We need a cover for a small electronics box that is mounted on a moving machine and hosed down (IP65). The box is 124 x 196 mm outside, with 8 mm corner radii. Four M4 threads lie at ±55 and ±91 mm from its middle.

A soft seal, 3 mm thick, lies on the rim, which is 5 mm wide along the sides. Spacers at the screws stop the cover 2 mm above the rim, and the seal then pushes back with about 0.05 MPa. It must stay squeezed midway between the screws too. Nothing is mounted on the cover, and nothing limits its height. Fitters take it off now and then. 300 a year.

A flat plate will do if it is stiff enough between screws 182 mm apart. The two long rims push with 2 x 5 x 0.05 = 0.5 N/mm. A plate 124 mm wide and 3 mm thick then bows by about 0.35 mm, and the seal keeps 0.65 of its 1 mm of squeeze. At half the thickness it would bend eight times as easily and leave the seal little squeeze.

The material is 5052-H32 aluminium, which resists the wet and is light. It is laser-cut, tumbled to take off the burrs that would cut the seal or a finger, and powder-coated.

The outline is the box's own, so no edge stands out to catch the water jet. The four holes are 4.5 mm, a normal clearance for M4. No bends or ribs are needed.

The part in build123d (millimetres):

```python
"""Box lid."""

from functools import cache
from build123d import *

CLEARANCE = {3: 3.4, 4: 4.5, 5: 5.5, 6: 6.6, 8: 9, 10: 11, 12: 13.5, 16: 17.5, 20: 22}
BOX = (124, 196, 44)
BOX_POST = 8
LID_SHEET = 3.04
BOX_CORNERS = [(sx * (BOX[0] / 2 - BOX_POST + 1), sy * (BOX[1] / 2 - BOX_POST + 1)) for sx in (-1, 1) for sy in (-1, 1)]


@cache
def make_box_lid():
    with BuildPart() as lid:
        with BuildSketch():
            RectangleRounded(BOX[0], BOX[1], BOX_POST)
            with Locations(*BOX_CORNERS):
                Circle(CLEARANCE[4] / 2, mode=Mode.SUBTRACT)
        extrude(amount=LID_SHEET)
    return lid.part


result = make_box_lid()
```
